- Closes the outer side of a brace's knee drive. It is the face people see, and it meets door frames first.
- Datum: knee axis, x forward, y up; levels outward from the leg's middle, in mm.
- Sits on a base at level 102, whose outline runs from y = -69 to 109 and is 150.4 wide about x = -3. A lip 1.5 high stands 1.8 inside that outline.
- M3 screws come from the leg's side at (-66, 80), (-67, 14) and (62, 42), and must not show outside.
- Motor with a turning shell, 43 across, at (0, 64), up to level 145.5. Loose leads pass behind it.
- A screw head on the motor's mount at (-26, 54) ends at level 115.7 and can take a knock.
- A hand lever, levels 102.2 to 108.2 and 10 wide, points up and back from (-28, 100), 34° above level, and swings down 32° from there.
- Nothing beyond level 170. 30 a year.

The cover needs a smooth outside and several features inside, in small numbers. Sintered PA12, filled and painted, gives both without a mould.

It is a dome with 2 mm walls that rises 52 mm to level 154. That clears the motor's upper edge by about 4 mm and stays well inside the limit. Bevels and rounded ends let it slide off a door frame.

Three 8.5 mm bosses take heat-set M3 inserts from below, so no screw shows. A half ring of 47 mm bore hangs behind the motor, 2 mm off its turning shell, and keeps the leads 3.5 mm off it. A post ends 0.5 mm above the screw head at (-26, 54). A hard knock bends the dome that far, then goes into the motor's mount. A slot in the upper rear edge, up to level 108.6, lets the lever out with 0.4 mm above it.

The part in build123d (millimetres):

```python
"""Knee cover, the dome of the knee's pod. Its origin is on the knee axis at level 102, the rim: X forward, Y up, Z outward."""

import functools
import math
from bisect import bisect
from itertools import accumulate
from build123d import *

WALL = 2  # covers
INSERT_HOLE = {3: 4, 4: 5.6}
INSERT_LENGTH = {3: 4, 4: 7.9}
MOTOR_XY = (0, 64)
MOTOR_PLATE_AT, MOTOR_PLATE_T, SLIDE_T, SLIDE_SCREWS = 108.5, 3, 2, [(-26, 54), (26, 54)]
POSTS = [(-28, 100), (41, 52), (10, 98)]
LEVER_AT = 102.2
LEVER_T = 6
LEVER_W = 10
RIM_AT, POD_X = 102, -3
POD_ROWS = [(-70, 46, 15), (-50, 55, 28), (-25, 65, 41), (0, 72, 49), (30, 76, 52), (58, 76, 52), (82, 74, 50), (110, 71, 45)]
POD_SECTION = [(1, 0), (0.97, 0.28), (0.945, 0.5), (0.925, 0.61), (0.89, 0.69), (0.81, 0.81), (0.72, 0.905), (0.63, 0.955), (0.5, 0.98), (0.25, 0.996)]
POD_ENDS = 10, 19  # edge radii below and above
GUARD_R = 23.5
GUARD_AT = 123
COVER_SCREWS = [(-66, 80), (-67, 14), (62, 42)]


def sin(angle):
    return math.sin(math.radians(angle))


def cos(angle):
    return math.cos(math.radians(angle))


def lifted(points, z):
    return [(x, y, z) for x, y in points]


UP = (Align.CENTER, Align.CENTER, Align.MIN)
LEVER_PIVOT = POSTS[0]
SLIDE_AT = MOTOR_PLATE_AT + MOTOR_PLATE_T


def section(x, half, high, mid):
    """The pod's outline across X at x, 2 x half wide at the height mid and high over it."""
    shares = [*POD_SECTION, (0, 1), *((-across, rise) for across, rise in POD_SECTION[::-1])]
    steps = [0, *accumulate(math.hypot(1.5 * (b[0] - a[0]), b[1] - a[1]) for a, b in zip(shares, shares[1:]))]
    points = [Vector(x, half * across, mid + high * rise) for across, rise in shares]
    return Wire([Edge.make_spline(points, parameters=steps), Edge.make_line(points[-1], points[0])])


def even(rows, count, weights=(1, 1, 1)):
    """Rows at even steps, on curves that pass through the given ones and never overshoot them."""
    steps = [math.hypot(*(w * (v - u) for w, u, v in zip(weights, a, b))) for a, b in zip(rows, rows[1:])]
    rates = [[(v - u) / h for u, v in zip(a, b)] for a, b, h in zip(rows, rows[1:], steps)]
    slopes = [rates[0], *([2 * p * q / (p + q) if p * q > 0 else 0 for p, q in zip(a, b)] for a, b in zip(rates, rates[1:])), rates[-1]]
    out = []
    for i in range(count):
        s, k = i * sum(steps) / (count - 1), 0
        while k < len(steps) - 1 and s > steps[k]:
            s, k = s - steps[k], k + 1
        t, h = s / steps[k], steps[k]
        out.append([(1 + 2 * t) * (1 - t) ** 2 * a + t * (1 - t) ** 2 * h * p + t * t * (3 - 2 * t) * b + t * t * (t - 1) * h * q
                    for a, b, p, q in zip(rows[k], rows[k + 1], slopes[k], slopes[k + 1])])
    return out


def pod_rows(inset):
    """The pod's rows, drawn in by inset, with both ends rounded."""
    fine = even(POD_ROWS, 181, (1, 0, 0))

    def row(up, edge=0):
        k = min(max(bisect([r[0] for r in fine], up), 1), len(fine) - 1)
        a, b = fine[k - 1], fine[k]
        half, crown = (a[i] + (up - a[0]) * (rate := (b[i] - a[i]) / (b[0] - a[0])) - inset * math.hypot(1, rate) - edge for i in (1, 2))
        return up, half, crown

    def end(up, way, radius):
        radius = max(radius - inset, 1.5)
        return [row(up + way * (inset + radius * (1 - cos(a))), radius * (1 - sin(a))) for a in range(9, 91, 9)]

    low, high = POD_ROWS[0][0], POD_ROWS[-1][0]
    return even([*end(low, 1, POD_ENDS[0]), *(row(up) for up in range(low + 16, high - 24, 10)), *end(high, -1, POD_ENDS[1])[::-1]], 40)


@functools.cache
def pod_body(inset=0):
    """The dome; with an inset, the room in it, which reaches 1 below the rim."""
    upright, sunk = Plane((POD_X, 0, 0), x_dir=(0, 1, 0), z_dir=(0, 0, 1)), bool(inset)
    return Solid.make_loft([upright * section(up, half, crown + sunk, -sunk) for up, half, crown in pod_rows(inset)])


def bosses(points, diameter, foot, top):
    with Locations(*lifted(points, foot)):
        Cylinder(diameter / 2, top - foot, align=UP)


def bores(points, diameter, foot=-60, top=60):
    with Locations(*lifted(points, foot)):
        Cylinder(diameter / 2, top - foot, align=UP, mode=Mode.SUBTRACT)


def insert_holes(points, size, z, way=1):
    """Holes for heat-set inserts in the face at z; way: -1 if that face looks down."""
    bores(points, INSERT_HOLE[size], *sorted((z, z - way * (INSERT_LENGTH[size] + 1))))


def notch(x0, x1, y0, y1, z0=-200, z1=200, mode=Mode.SUBTRACT):
    with Locations((x0, y0, z0)):
        Box(x1 - x0, y1 - y0, z1 - z0, align=Align.MIN, mode=mode)


with BuildPart() as cover:
    add(pod_body())
    add(pod_body(WALL), mode=Mode.SUBTRACT)
    with BuildPart(mode=Mode.PRIVATE) as posts:
        bosses([MOTOR_XY], 2 * GUARD_R + 3, GUARD_AT - RIM_AT, 60)  # keeps the leads off the motor's rotor
        bores([MOTOR_XY], 2 * GUARD_R)
        notch(MOTOR_XY[0], 60, 0, 110)
        bosses(SLIDE_SCREWS[:1], 8, SLIDE_AT + SLIDE_T + 2.7 - RIM_AT, 60)  # passes a knock on to the screw under it
        bosses(COVER_SCREWS, 8.5, 0, 40)
        add(pod_body(WALL / 2), mode=Mode.INTERSECT)
    add(posts.part)
    insert_holes(COVER_SCREWS, 3, 0, -1)
    notch(-90, LEVER_PIVOT[0], LEVER_PIVOT[1] - LEVER_W / 2, 120, z1=LEVER_AT + LEVER_T + 0.4 - RIM_AT)  # for the release lever

result = cover.part
```
